A stereo depth camera of 99 g, 115 mm wide and 25 mm high, hangs by this bracket under the nose of an indoor quadcopter, where it may be knocked rearward with 50 N. From the middle of the camera's back, its two M4 threads, 6 mm deep, lie 47.5 mm to each side; the frame's flat underside is 14.8 mm higher, with two M3 screws coming down through it 24 mm to each side and 4 mm behind the back, and a computer case stands 9 mm behind. The yearly need is 50.

The knock acts 14.8 mm below the frame, so the joint there sees 50 x 14.8 = 740 N mm. I put a post of 12 x 8 mm under each frame screw. The two posts have about 250 mm³ of section modulus, which gives 3 MPa. They end 1 mm short of the computer case.

A 4 mm back plate, 106 mm wide, joins the posts and reaches out to the camera's screws. With an M4 x 8 screw this leaves 4 mm of thread in the camera, short of the bottom. The plate's ends are 13.4 mm high, so they stay hidden behind the camera, and a slot of 30 x 9 mm lightens the middle.

Plate and posts are one piece of powder-printed PA12, which needs no mould for 50 a year. The posts have 4 mm bores for melted-in M3 inserts, since screws that come out for service would wear a thread in nylon.

CAD program (CadQuery, mm):

```python
"""Camera bracket. Its origin is the middle of the camera's back."""

import cadquery as cq

M3 = 3
M4 = 4
SHEET = 1.5
ARM_H = 12
ARM_Z = 76
BOTTOM_Z = ARM_Z - ARM_H / 2 - SHEET
CAMERA_Z = 53.7
CAMERA_PITCH = 95  # camera back: two M4 at 95 mm
BRACKET_W, BRACKET_T, BRACKET_D, BRACKET_LOW, BRACKET_PITCH = 106, 4, 8, 47, 48


def both_sides(half):
    return half + [(-x, *rest) for x, *rest in half[::-1]]


top, low, post = BOTTOM_Z - CAMERA_Z, BRACKET_LOW - CAMERA_Z, BRACKET_PITCH / 2
half = [(BRACKET_W / 2, low, 5), (BRACKET_W / 2, -low, 5), (post + 14, -low, 4), (post + 6, top), (post - 6, top), (post - 9, top - 4, 2)]
corners = both_sides(half)

# plate, its corners (x, z) or (x, z, radius)
plate = cq.Workplane("XZ").polyline([c[:2] for c in corners]).close().extrude(-BRACKET_T)
for x, z, r in (c for c in corners if len(c) == 3):
    plate = plate.edges("|Y").edges(cq.selectors.NearestToPointSelector((x, BRACKET_T / 2, z))).fillet(r)

# posts with their M3 holes
post_tops = cq.Workplane("XY", origin=(0, BRACKET_D / 2, top)).pushPoints([(-post, 0), (post, 0)])
posts = post_tops.rect(12, BRACKET_D).extrude(low - top)
post_holes = post_tops.circle(M3 / 2 + 0.5).extrude(-8)

camera_holes = (
    cq.Workplane("XZ")
    .pushPoints([(-CAMERA_PITCH / 2, 0), (CAMERA_PITCH / 2, 0)])
    .circle(M4 / 2 + 0.25)
    .extrude(-BRACKET_T)
)
lightening = (
    cq.Workplane("XZ")
    .center(0, (top - 4 + low) / 2)
    .slot2D(BRACKET_PITCH - 18, 9)
    .extrude(-BRACKET_T)
)

result = plate.union(posts).cut(post_holes).cut(camera_holes).cut(lightening)
```
